Cabinet doors on a driverless vehicle must stop at 100° and not swing against its other panels. There are four doors of 2 mm aluminium, so 800 of these parts a year. Take the hinge line at the door's lower edge as datum. The inside faces of the shut door and of the panel round it both lie 4 mm in front of that line. The panel's edge is 1.5 mm below the door's. The narrowest door reaches about 190 mm from the hinge line, the widest 340 mm. A hand may push the open door with 30 N at its free edge. Nothing may show from outside when the door is shut.

An arc centred on the hinge line always crosses the opening at the same spot, so it needs no more room than its own width. At 110 mm mean radius it suits the narrow door as well.

The arc is 14 mm wide, laser-cut from 5 mm 5052 like the door, and welded to the door's inside along a flat foot 50 mm long. Its free end has an M6 thread. The head of a screw there hangs below the door's edge and meets the inside of the panel at 100°, so the thin panel is touched by a round head and not by a cut edge.

A push of 30 N at 340 mm puts 93 N on the screw. Beside the foot that bends the arc with about 11.6 N m, or 71 MPa. Welding softens 5052 to a yield of roughly 90 MPa, so harder pushes will bend the stay.

CAD program (CadQuery, mm):

```python
"""Door stay. An arc about the hinges' line, welded to the leaf's lower edge. The head of the screw in its end meets the panel under the opening."""

import math
import cadquery as cq

SKIN = 2
HINGE_DEEP = 6
DOOR_OPEN = 100
STAY_R = 110
STAY_W = 14
STAY_T = 5
CAP_HEAD = {3: 5.5, 4: 7, 5: 8.5, 6: 10, 8: 13, 10: 16}


def polar(r, angle):
    a = math.radians(angle)
    return (r * math.cos(a), r * math.sin(a))


STAY_END = 180 - DOOR_OPEN - math.degrees(math.asin((CAP_HEAD[6] / 2 + SKIN - HINGE_DEEP) / STAY_R))
STAY_SCREW = polar(STAY_R, STAY_END)

foot = SKIN - HINGE_DEEP
outer = STAY_R + STAY_W / 2
inner = STAY_R - STAY_W / 2
tip = polar(STAY_W / 2, STAY_END - 90)

stay = (
    cq.Workplane("XY")
    .moveTo(-math.sqrt(outer**2 - foot**2), foot)
    .threePointArc(polar(outer, 135), polar(outer, STAY_END))
    .threePointArc((STAY_SCREW[0] + tip[0], STAY_SCREW[1] + tip[1]), polar(inner, STAY_END))
    .threePointArc(polar(inner, 135), (-math.sqrt(inner**2 - foot**2), foot))
    .close()
    .extrude(STAY_T)
)
stay = stay.union(
    cq.Workplane("XY")
    .box(50, 8, STAY_T, centered=(True, False, False))
    .translate((-STAY_R, foot, 0))
)
stay = stay.cut(cq.Workplane("XY").pushPoints([STAY_SCREW]).circle(6 / 2).extrude(STAY_T))

result = stay
```
